Three nested springs balance a robot's arm, and this part houses them. The datum is where its pivot axis crosses the rod's axis. The springs are 300, 234 and 180 mm across, and their front ends stand 374, 379 and 384 mm ahead. Together they push forwards with up to 45 kN. The rod leaves through a guide with a 90 mm spigot and eight M8 screws on a 160 mm circle, whose flange seats 405 mm ahead. An end plate with a 322 mm spigot and fourteen M12 screws on a 356 mm circle closes the rear, 152 mm behind. Two 48 mm pins hold the housing from the sides, 30 mm deep, between cheeks 398 mm apart. They turn in bearings in the cheeks, whose middles stand 215.5 mm out, and an M8 set screw from above locks each pin in the housing, 182 mm out. It rocks with the arm in a dusty hall; 1,500 are made yearly.

The spring force runs from the front wall back to the pins, so the front is closed in one piece with the barrel. A cored casting in ductile iron does this without a weld in the load path.

The barrel's bore is 316 mm, left as cast, with 8 mm round the largest spring. Its wall is 9 mm and bears a mean pull of only 45,000 / 9,190 mm² = 5 MPa. Bending adds far more round the pins: each takes 22.5 kN at its bearing, 53 mm outside the middle of the wall, which makes 22,500 N × 0.053 m = 1,190 N m. A shell estimate puts this at roughly 100 MPa, a third of the 320 MPa at which EN-GJS-500-7 yields. So 9 mm is enough, but the pins' bending sets it as much as pouring does. The front wall has three cast steps that centre the springs, and is about 20 mm thick behind the two inner ones.

Conical bosses carry the pins. Their faces stand 194 mm out, 5 mm from the cheeks, and 6 mm of iron is left between each pin's bore and the spring room. The ends and both pin seats are machined. A boss on top has an M12 thread for lifting. It is 21 mm deep, because a standard eye bolt (DIN 580) has a shank 20.5 mm long, and would stop about 2.5 mm short of its seat in a thread of 18 mm. The hole is 25 mm deep, which gives the tap two pitches to run out and leaves 4 mm of iron between the drill's point and the spring room. The boss's top edge is rounded by only 1 mm, so that the top is flat under the whole of the bolt's 30 mm collar; with 4 mm it would be flat over a width of only 25 mm.

The part in FreeCAD (millimetres):

```python
"""Balancer housing."""

import math
import FreeCAD as App
import Part
from FreeCAD import Vector


def polar(r, angle, about=(0, 0)):
    return about[0] + r * math.cos(math.radians(angle)), about[1] + r * math.sin(math.radians(angle))


def ring(d, count, first=0, about=(0, 0), skip=()):
    return [polar(d / 2, first + k * 360 / count, about) for k in range(count) if k not in skip]


def rectangle(u0, v0, u1, v1, r=0):
    return [(u0, v0, r), (u1, v0, r), (u1, v1, r), (u0, v1, r)]


def steps(start, *lands):
    """The (r, z) line of a stepped shaft or bore: each land is (diameter, where it ends)."""
    line = []
    for d, end in lands:
        line += [(d / 2, start), (d / 2, end)]
        start = end
    return line


STOCK = 3
DRAFT = math.tan(math.radians(1.3))
PITCH = {8: 1.25, 12: 1.75}
TAP_DRILL = {8: 6.8, 12: 10.2}
BALANCER_REAR, BALANCER_FRONT, SPRING_SEAT, TRUNNION_FACE = -152, 405, 374, 194
BALANCER_SKIN = [(0, BALANCER_REAR - STOCK, 0), (196, BALANCER_REAR - STOCK, 0), (195, -112, 14), (167, -96, 14), (167, 368, 22), (154, 382, 6), (150, 398, 10), (102, 400, 0), (100, BALANCER_FRONT + STOCK, 0), (0, BALANCER_FRONT + STOCK, 0)]
LIFTING_BOSS = [(88, 0, 22), (112, 0, 22)]
BALANCER_BORE, BALANCER_MOUTH, GUIDE_D, BALANCER_FLATS = 316, 322, 90, 178
SPRING_STEP = 5
NEST = (300, 234, 180)  # diameters of the outer, middle and inner spring
PIVOT_PIN_D, PIVOT_PIN_FLOOR = 48, 164
# out, spots, seat, face, size, length
END_PLATE_BOLTS = ("-X", ring(356, 20, 0, skip=(19, 0, 1, 9, 10, 11)), BALANCER_REAR - 12, BALANCER_REAR, 12, 30)
GUIDE_BOLTS = ("+X", ring(160, 8, 22.5), BALANCER_FRONT + 12, BALANCER_FRONT, 8, 25)


def sign(out):
    return int(out[0] + "1")


def point(axis, at, level):
    u, v = at
    return Vector(*{"X": (level, u, v), "Y": (u, level, v), "Z": (u, v, level)}[axis[-1]])


def way(out):
    return point(out, (0, 0), sign(out))


def outline(corners, level=0):
    """A closed wire through the corners (u, v, r), each rounded by its r."""
    turns = []
    for before, (u, v, r), after in zip(corners[-1:] + corners, corners, corners[1:] + corners):
        corner = Vector(u, v, level)
        if not r:
            turns.append([corner])
            continue
        a = Vector(before[0] - u, before[1] - v, 0).normalize()
        b = Vector(after[0] - u, after[1] - v, 0).normalize()
        half = a.getAngle(b) / 2
        reach = r / math.tan(half)
        middle = corner + (a + b).normalize() * (r / math.sin(half) - r)
        turns.append([corner + a * reach, middle, corner + b * reach])
    edges = []
    for turn, following in zip(turns, turns[1:] + turns[:1]):
        if len(turn) == 3:
            edges.append(Part.Arc(*turn).toShape())
        edges.append(Part.LineSegment(turn[-1], following[0]).toShape())
    return Part.Wire(edges)


def revolved(corners):
    """A body of revolution about X from its half section (r, level, corner radius)."""
    section = [(c[1], c[0], c[2] if len(c) > 2 else 0) for c in corners]
    return Part.Face(outline(section)).revolve(Vector(0, 0, 0), Vector(1, 0, 0), 360)


def drafted(start, end, half):
    """A pad that is widest at the parting, z = 0."""
    wires = []
    for level in (-5, 0, 5):
        inset = DRAFT * abs(level)
        wires.append(outline(rectangle(start + inset, -half + inset, end - inset, half - inset, 4 - inset), level))
    pad = Part.makeLoft(wires, True, True)
    return pad.makeFillet(2, [e for e in pad.Edges if abs(abs(e.CenterOfMass.z) - 5) < 1e-3])


def slot(circles, level, grow=0):
    (u0, v, r), (u1, _, _) = circles
    r += grow
    return Part.Wire([
        Part.LineSegment(Vector(u0, v - r, level), Vector(u1, v - r, level)).toShape(),
        Part.Arc(Vector(u1, v - r, level), Vector(u1 + r, v, level), Vector(u1, v + r, level)).toShape(),
        Part.LineSegment(Vector(u1, v + r, level), Vector(u0, v + r, level)).toShape(),
        Part.Arc(Vector(u0, v + r, level), Vector(u0 - r, v, level), Vector(u0, v - r, level)).toShape(),
    ])


def tapped(bolts, through=0):
    out, spots, seat, face, size, length = bolts
    pitch = PITCH[size]
    thread = math.ceil((through or length - abs(seat - face)) + 2 * pitch)
    return out, spots, face, size, math.ceil(thread + (0 if through else 2 * pitch)), thread


def holes(out, spots, level, d, depth, thread):
    """What the tapped holes take away."""
    r = TAP_DRILL[d] / 2
    line = [(0, -depth - 0.6 * r), (r, -depth)]
    line += [(r, -thread), (d / 2, -thread)][thread == depth:]
    hole = revolved([*line, (d / 2, 1), (0, 1)])
    turn = App.Rotation(Vector(1, 0, 0), way(out))
    cutters = []
    for at in spots:
        cutter = hole.copy()
        cutter.Placement = App.Placement(point(out, at, level), turn)
        cutters.append(cutter)
    return cutters


def bore(out, mouth, d, depth):
    """A seat sunk into a face, with its lead-in."""
    z, face = way(out), point(out, (0, 0), mouth)
    return [Part.makeCylinder(d / 2, depth + 0.5, face - z * depth, z),
            Part.makeCone(d / 2 - 1, d / 2 + 1.5, 2.5, face - z * 2, z)]


def trunnion_boss(out):
    low = TRUNNION_FACE if sign(out) > 0 else -TRUNNION_FACE - 2 * STOCK
    return [Part.makeBox(120, 2 * STOCK, 120, Vector(-60, low, -60)),
            *bore(out, sign(out) * TRUNNION_FACE, PIVOT_PIN_D, TRUNNION_FACE - PIVOT_PIN_FLOOR)]


LIFTING_HOLE = ("+Z", [(100, 0)], 190, 12, 25, 21)  # for an eye bolt DIN 580: its shank is 20.5 long, its collar 30 across
MOUTH_DEPTH = 8
BALANCER_ENDS = [Part.makeBox(2 * STOCK, 400, 400, Vector(BALANCER_REAR - 2 * STOCK, -200, -200)),
                 Part.makeBox(2 * STOCK, 400, 400, Vector(BALANCER_FRONT, -200, -200)),
                 *bore("-X", BALANCER_REAR, BALANCER_MOUTH, MOUTH_DEPTH),
                 *bore("+X", BALANCER_FRONT, GUIDE_D, BALANCER_FRONT - SPRING_SEAT + 1)]
PIVOT_LOCKS = ("+Z", [(0, -182), (0, 182)], 50, 8, 29, 29)
BALANCER_JIG = [tapped(END_PLATE_BOLTS), tapped(GUIDE_BOLTS, BALANCER_FRONT - SPRING_SEAT - 2 * SPRING_STEP), LIFTING_HOLE, PIVOT_LOCKS]


def balancer_body():
    body = revolved(BALANCER_SKIN)
    for side in (-1, 1):
        flat = [(side * (BALANCER_FLATS - 4), -side * 150, 0), (side * 220, 0, 0), (side * (BALANCER_FLATS - 4), side * 150, 0), (side * BALANCER_FLATS, 0, 0)]
        start = BALANCER_REAR - 2 * STOCK
        points = [Vector(start, y, z) for y, z, _ in flat + flat[:1]]
        body = body.cut(Part.Face(Part.makePolygon(points)).extrude(Vector(-90 - start, 0, 0)))
        trunnion = Part.makeCone(58, 46, TRUNNION_FACE + STOCK - 150, Vector(0, side * 150, 0), Vector(0, side, 0))
        body = body.fuse(trunnion).removeSplitter()
    pads = [drafted(start, end, half) for start, end, half in ((-112, 350, 172), (BALANCER_REAR + 4, -114, BALANCER_FLATS + 3))]
    body = body.fuse(pads).removeSplitter()

    top = LIFTING_HOLE[2]
    boss = Part.makeLoft([slot(LIFTING_BOSS, 160), slot(LIFTING_BOSS, top, -6)], True, True)
    boss = boss.makeFillet(1, [e for e in boss.Edges if abs(e.CenterOfMass.z - top) < 1e-3])
    body = body.fuse(boss).removeSplitter()
    # the foot of the lifting boss
    foot = [e for e in body.Edges if e.BoundBox.ZMin > 160 and e.BoundBox.ZMax < 170]
    return body.makeFillet(6, foot)


def balancer_core():
    bore_r, neck_r = BALANCER_BORE / 2, GUIDE_D / 2 - STOCK
    seats = steps(SPRING_SEAT - 14, *((d + 4, SPRING_SEAT + n * SPRING_STEP) for n, d in enumerate(NEST)), (2 * neck_r, 470))
    return revolved([(0, -230), (bore_r, -230), (bore_r, 350, 10), *seats, (0, 470)])


housing = balancer_body().cut(balancer_core())
housing = housing.cut([*BALANCER_ENDS, *trunnion_boss("-Y"), *trunnion_boss("+Y")])
housing = housing.cut([cutter for feature in BALANCER_JIG for cutter in holes(*feature)])

result = housing.removeSplitter()
Part.show(result)
```
